Four cables, a bundle of about 17 mm, enter a robot's forearm through the middle of a steel gear wheel and twist up to 300 degrees each way. They need protecting from the steel. Volume is 1,500 a year.

Datum is the wheel's inner end face. Its bore is 44 mm and runs 94 mm to the outer end, where the cables come in. On the inner side the wheel plugs into a hollow spindle. Between the wheel's end face and a step in the spindle there's a ring-shaped gap 3 mm wide: 56 mm across outside, and the spindle's own bore beyond is 52 mm. The part turns with the wheel. It sees no load but rubbing, and perhaps some gear oil.

Acetal is slippery, hard enough not to be cut by the cables, and untroubled by oil. At this volume I turn it from rod, which saves a mould.

The tube is 43.8 mm outside, an easy fit in the 44 mm bore, and 38 mm inside. Its wall is 2.9 mm, and the bundle keeps more than twice its own width in which to twist. It stands 8 mm out of the wheel's outer end, so the cables never touch the steel edge there.

A flange 3 mm thick and 55.6 mm across fills the gap between wheel and spindle. Once those are screwed together the liner can't creep out, and it needs no glue or screw. Both mouths have a 1 mm chamfer.

The model, in CadQuery:

```python
"""Cable liner. z runs along the bore toward the wheel's outer end; the wheel's inner end face lies at z = -10."""

import cadquery as cq

START, END = -13, 92
FLANGE_D, FLANGE_END = 55.6, -10  # its flange is shut in between the wheel and the spindle
OUTSIDE_D = 43.8
INSIDE_D = 38
EDGE = 1  # chamfer of the outer corners and the bore

flange_r, outside_r, inside_r = FLANGE_D / 2, OUTSIDE_D / 2, INSIDE_D / 2

# Turned section as points (r, z)
section = [
    (flange_r - EDGE, START),
    (flange_r, START + EDGE),
    (flange_r, FLANGE_END - EDGE),
    (flange_r - EDGE, FLANGE_END),
    (outside_r, FLANGE_END),
    (outside_r, END - EDGE),
    (outside_r - EDGE, END),
    (inside_r + EDGE, END),
    (inside_r, END - EDGE),
    (inside_r, START + EDGE),
    (inside_r + EDGE, START),
]

liner = cq.Workplane("XZ").polyline(section).close().revolve(360, (0, 0, 0), (0, 1, 0))

result = liner
```
